- Top rail of a cabinet frame on which a robot arm stands; one runs along each side.
- Datum: axis of the first post. The posts stand at 0, 495 and 630 mm, are 40 x 40 mm, and have an M8 thread 24 mm deep in their tops.
- A 15 mm plate with the arm's foot lies on the rail over the last two posts, and a 5 mm plate over the first. Both lie 40 mm above the posts' tops.
- Four light cross angles are held on top by M5 screws at 204, 299, 392 and 424 mm. These places may move with the lid.
- Cable ties are wanted near 110 and 345 mm, to hold cables under the rail, toward its inner edge.
- Load: the arm's tilting puts up to 650 N on a post, down or up.
- Dry, indoors. 100 a year.

The height is fixed at 40, and things must be fastened along the rail at places that may still move. Slotted 40 x 40 profile in 6063-T6 gives both: nuts slide in the 8 mm slots for the cross angles, and cable ties can go round the bar between the posts. A plain tube would need a new hole for every change.

The rail is sawn to 670, flush with the outer faces of the end posts. Three 8.5 holes go right through it, at 20, 515 and 650 from its end. One long M8 screw at each post then clamps plate, rail and post together. The arm's pull goes through that screw and its push straight down into the post, so the rail isn't bent by either.

Sawing and cross drilling are the only work. The holes have 0.5 of play, enough to line up three posts.

The model, in FreeCAD:

```python
"""Frame rail. It lies along z from its sawn end, with its top toward -x; the first post's axis, the brief's datum, is at z = 20. POST_XS counts from the machine's middle."""

import FreeCAD as App
import Part
from FreeCAD import Vector

PROFILE = 40
POST_XS = (-290, 205, 340)


def slot_profile():
    """Corners of the 40 x 40 section with four slots of 8."""
    side = [(18.5, -20), (20, -18.5), (20, -4), (16, -4), (16, -10), (13, -10), (8, -5), (8, 5), (13, 10), (16, 10), (16, 4), (20, 4)]
    return [Vector(x * c - y * s, x * s + y * c, 0) for c, s in ((1, 0), (0, 1), (-1, 0), (0, -1)) for x, y in side]


PROFILE_CORE, PROFILE_VOID, PROFILE_VOIDS = 6.8, 4.5, [(x, y) for x in (-15, 15) for y in (-15, 15)]
RAIL_START = POST_XS[0] - PROFILE / 2
FRAME_RAIL_L = POST_XS[-1] - POST_XS[0] + PROFILE
length = FRAME_RAIL_L

corners = slot_profile()
bar = Part.Face(Part.makePolygon(corners + corners[:1])).extrude(Vector(0, 0, length))

cuts = [Part.makeCylinder(PROFILE_CORE / 2, length)]
for x, y in PROFILE_VOIDS:
    cuts.append(Part.makeBox(PROFILE_VOID, PROFILE_VOID, length, Vector(x - PROFILE_VOID / 2, y - PROFILE_VOID / 2, 0)))
for tool in cuts:
    bar = bar.cut(tool)

for x in POST_XS:
    bar = bar.cut(Part.makeCylinder(8.5 / 2, PROFILE + 3, Vector(PROFILE / 2, 0, x - RAIL_START), Vector(-1, 0, 0)))

result = bar.removeSplitter()
Part.show(result)
```
